Each end of a paint roller cover hangs on one of these arms, which slides in a cross-track to suit the cover's length. Distances are from the track's middle and the cover's axis, set for the longest cover.

- Track: channel 18.6 mm wide and 9 mm deep, open below, its roof 101 mm above the axis, ending at 152.5 mm.
- Clamp: an M6 stud from above at 119 mm, tightened to 3 N m at most, draws the arm to the roof.
- Axle pin: on the axis, 5 mm shank, its shoulder against the arm's inner face at 237.5 mm.
- Travel: 82 mm inward and 16 mm outward. The opposite arm does the same, so stay outside 82 mm.
- Outer face within 246 mm.
- Loads: 50 N upward on the pin at 221.5 mm, with 100 N outward along the axis.
- Wet paint. 40,000 a year.

A flat bar suits the channel: 18 mm wide, it has 0.6 mm of play and cannot twist. At the track's end the loads add up to 100 × 98 + 50 × 69 = 13.2 N m. With 6 mm of thickness the bar has 108 mm³ and sees 123 MPa, against about 190 MPa for 5052-H32, an aluminium that also bends well. At 4 mm it would see 276 MPa.

The bar is blanked and bent once, at a 26 mm centreline radius. The inner end starts at 86 mm, so two arms pushed fully in still stand 8 mm apart. The clamp's M6 thread is tapped straight into the bar and uses its full 6 mm, which saves a nut that would have to slide along. The leg ends 11 mm below the axis with rounded corners. A 5.1 mm hole takes the pin.

The part in CadQuery (millimetres):

```python
"""Sliding arm. Drawn as the right arm, with the cover's axis along X."""

import cadquery as cq

COVER_L = 457
CAP_FLANGE = 2
THRUST_DEPTH, END_PLAY = 3.5, 1
COLLAR_L = 10
RIVET_HOLE = 5.1
TRACK_TOP = 104
WEB = 3
BAR_W, BAR_T, ARM_BEND, ARM_TIP, TIP_R, ARM_END, KNOB_X = 18, 6, 26, 11, 8.5, 86, 119
END_R = 3
ARM_DROP = TRACK_TOP - WEB - BAR_T / 2
CAP_X = COVER_L / 2 + CAP_FLANGE
LEG_X = CAP_X - THRUST_DEPTH + END_PLAY / 2 + COLLAR_L + BAR_T / 2
THREAD = 6

path = (
    cq.Workplane("XZ")
    .moveTo(ARM_END, ARM_DROP)
    .lineTo(LEG_X - ARM_BEND, ARM_DROP)
    .tangentArcPoint((LEG_X, ARM_DROP - ARM_BEND), relative=False)
    .lineTo(LEG_X, -ARM_TIP)
)
arm = (
    cq.Workplane("YZ", origin=(ARM_END, 0, ARM_DROP))
    .rect(BAR_W, BAR_T)
    .sweep(path)
)
arm = arm.faces("<Z").edges("|X").fillet(TIP_R)
arm = arm.faces("<X").edges("|Z").fillet(END_R)

rivet_hole = (
    cq.Workplane("YZ", origin=(LEG_X, 0, 0))
    .circle(RIVET_HOLE / 2)
    .extrude(BAR_T, both=True)
)
knob_hole = (
    cq.Workplane("XY", origin=(KNOB_X, 0, ARM_DROP))
    .circle(THREAD / 2)
    .extrude(BAR_T, both=True)
)

result = arm.cut(rivet_hole).cut(knob_hole)
```
